This cover encloses the brake, encoder and plugs behind a servo motor. The plugs must be joined by hand, in view, after it is on. Zero is the motor plate's rear face, rearward positive; angles are from the top.

- Motor plate: 104.84 mm spigot with O-ring, -7 to 0, and a 109 mm shoulder at -7. M4 threads at radius 46, 45 degrees plus steps of 90. A 3 mm pin at radius 48.5, 142 degrees, 4 proud.
- Inside: brake 72 mm across, to 22; encoder board and plugs to 34. Wires and plugs lie between radius 36 and 47, round 67.5, 165, 247.5 and 350 degrees.
- Two M10 × 1 cable glands at 22 and plus and minus 22.5 degrees, each needing a flat seat of 15 mm.
- A separate O-ringed lid, 104.84 mm across and 9 thick, closes the rear. It is hollowed 76 mm across and 7 deep, over the encoder board and its plugs. The same four screws hold lid and cover.

Stay within 55 long and 120 across. IP65, outdoors. 300 a year.

Since hands must reach the plugs with the cover in place, it is a tube open at the rear. I turn it from 6061 tube, 109 mm outside to match the motor, and anodise it.

Each end has a 105 mm bore with a 30 degree ramp, one for the motor plate's O-ring and one for the lid's. Between them the wall is left thick, down to an 84 mm bore, and four bays are milled out to 98 mm for plugs and wires. What remains are four lobes at 45 degrees and every 90. The screws run inside them, so no wire can touch a thread, and the lobes carry the clamping force from lid to plate.

The glands open into the top bay. Each has a 15.5 mm spot face for its O-ring and 4.5 mm of wall to hold its thread. A 3.2 mm hole in one lobe takes the pin, so the cover fits one way only.

The part in CadQuery (millimetres):

```python
"""Rear cover.

Z_ values are stations along the motor's axis: the motor plate's rear face, the brief's zero, is at 157.
The part's own z = 0 is at 150, on the plate's shoulder; z points to the rear and x to the top.
"""

import math
import cadquery as cq

EDGE = 0.5  # chamfer and lead-in
RAMP_L, RAMP_ANGLE = 1.2, 30  # lead-in of every bore that an O-ring enters
SEAM = 0.1  # gap at the lip of a spigot joint, so that the screwed faces seat
RAMP_D = 2 * RAMP_L * math.tan(math.radians(RAMP_ANGLE))
Z_COVER = 150
Z_END = 195
COVER_D = 109
GLAND_ANGLE, Z_GLAND = 22.5, 179
GLAND_SEAT_R, GLAND_SEAT_D = 53.5, 15.5
GLAND_THREAD = 10
COVER_SPIGOT_D = 105
Z_REAR_PLATE_END = 157
Z_LID = 186
M4_CLEAR = 4.5
COVER_SCREW_R = 46
COVER_SCREWS = [45 + 90 * k for k in range(4)]
COVER_DOWEL_R, COVER_DOWEL_ANGLE = 48.5, 142  # the motor plate's pin
DOWEL_CLEAR, DOWEL_ROOM = 3.2, 5  # the hole that a dowel clocks
LOBE_BORE, COVER_BORE, BAY_W, BAY_SPAN = 84, 98, 15, 55  # bays between the lobes
BAY_R, BAYS = (COVER_BORE - BAY_W) / 2, [a + 45 for a in COVER_SCREWS]


def ramp(bore, z, front):
    """The lead-in for an O-ring, at the front or the rear mouth of a bore."""
    return [(bore + RAMP_D, z), (bore, z + RAMP_L)] if front else [(bore, z - RAMP_L), (bore + RAMP_D, z)]


COVER_OUTSIDE = [(COVER_D, Z_COVER + SEAM), (COVER_D, Z_END - EDGE), (COVER_D - 2 * EDGE, Z_END)]
COVER_INSIDE = [
    *ramp(COVER_SPIGOT_D, Z_COVER + SEAM, True), (COVER_SPIGOT_D, Z_REAR_PLATE_END), (LOBE_BORE, Z_REAR_PLATE_END), (LOBE_BORE, Z_LID),
    (COVER_SPIGOT_D, Z_LID), *ramp(COVER_SPIGOT_D, Z_END, False),
]


def polar(r, angle):
    return r * math.cos(math.radians(angle)), r * math.sin(math.radians(angle))


cover = (
    cq.Workplane("XZ")
    .polyline([(d / 2, z - Z_COVER) for d, z in COVER_OUTSIDE + COVER_INSIDE[::-1]])
    .close()
    .revolve(360, (0, 0, 0), (0, 1, 0))
)

# bays for plugs and wires
outer, inner, half = BAY_R + BAY_W / 2, BAY_R - BAY_W / 2, BAY_SPAN / 2
bay = (
    cq.Workplane("XY", origin=(0, 0, Z_REAR_PLATE_END - Z_COVER))
    .moveTo(*polar(outer, -half))
    .threePointArc((outer, 0), polar(outer, half))
    .threePointArc(
        (polar(BAY_R, half)[0] - polar(BAY_W / 2, half)[1], polar(BAY_R, half)[1] + polar(BAY_W / 2, half)[0]),
        polar(inner, half),
    )
    .threePointArc((inner, 0), polar(inner, -half))
    .threePointArc(
        (polar(BAY_R, -half)[0] + polar(BAY_W / 2, -half)[1], polar(BAY_R, -half)[1] - polar(BAY_W / 2, -half)[0]),
        polar(outer, -half),
    )
    .close()
    .extrude(Z_LID - Z_REAR_PLATE_END)
)
for angle in BAYS:
    cover = cover.cut(bay.rotate((0, 0, 0), (0, 0, 1), angle))

screws = (
    cq.Workplane("XY", origin=(0, 0, Z_REAR_PLATE_END - Z_COVER))
    .pushPoints([polar(COVER_SCREW_R, a) for a in COVER_SCREWS])
    .circle(M4_CLEAR / 2)
    .extrude(Z_LID - Z_REAR_PLATE_END)
)
dowel = (
    cq.Workplane("XY", origin=(0, 0, Z_REAR_PLATE_END - Z_COVER))
    .pushPoints([polar(COVER_DOWEL_R, COVER_DOWEL_ANGLE)])
    .circle(DOWEL_CLEAR / 2)
    .extrude(DOWEL_ROOM)
)
cover = cover.cut(screws).cut(dowel)

outside = cq.Workplane("YZ", origin=(COVER_D / 2, 0, Z_GLAND - Z_COVER))
seat = outside.circle(GLAND_SEAT_D / 2).extrude(-(COVER_D / 2 - GLAND_SEAT_R))
thread = outside.circle(GLAND_THREAD / 2).extrude(-((COVER_D - COVER_BORE) / 2 + 1))
gland = seat.union(thread)
for way in (1, -1):
    cover = cover.cut(gland.rotate((0, 0, 0), (0, 0, 1), way * GLAND_ANGLE))

result = cover
```
